The cast elbow of a robot arm has a service opening, 24 × 30 mm with 5.5 mm corners, that needs a removable lid. Four M3 threads surround it, ±11 mm across and ±20 mm along from its centre. The lid lies on a rubber gasket 1 mm thick, in a flat milled recess of 35 × 51 mm. It carries no load but the squeeze of the gasket, and is splashed and wiped. It is in plain view. We build 600 arms a year.

The lid has to press a gasket evenly and stay presentable when wiped. A flat plate of 34 × 50 mm does it. It lies in the recess with 0.5 mm of play all round, and laps the opening by 5 mm at the sides and 10 mm at the ends, where the screws stand.

Stainless sheet 1.5 mm thick needs no paint that a screwdriver could chip. It is stiff enough for the longest span between screws, 40 mm.

The holes are 3.4 mm, which takes up the scatter of the tapped ones. The corners are rounded by 5 mm to follow the milled recess. The plate is laser cut in one pass and deburred; it has no bend, thread or countersink.

The model, in CadQuery:

```python
"""Elbow lid."""

import cadquery as cq

CLEARANCE = {3: 3.4}


def grid_of(xs, ys):
    return tuple((x, y) for x in xs for y in ys)


LID_SIZE = (34, 50)
LID_T = 1.5
LID_POINTS = grid_of((-11, 11), (-20, 20))

result = (
    cq.Workplane("XY")
    .box(*LID_SIZE, LID_T, centered=(True, True, False))
    .edges("|Z")
    .fillet(5)
    .cut(
        cq.Workplane("XY")
        .pushPoints(LID_POINTS)
        .circle(CLEARANCE[3] / 2)
        .extrude(LID_T)
    )
)
```
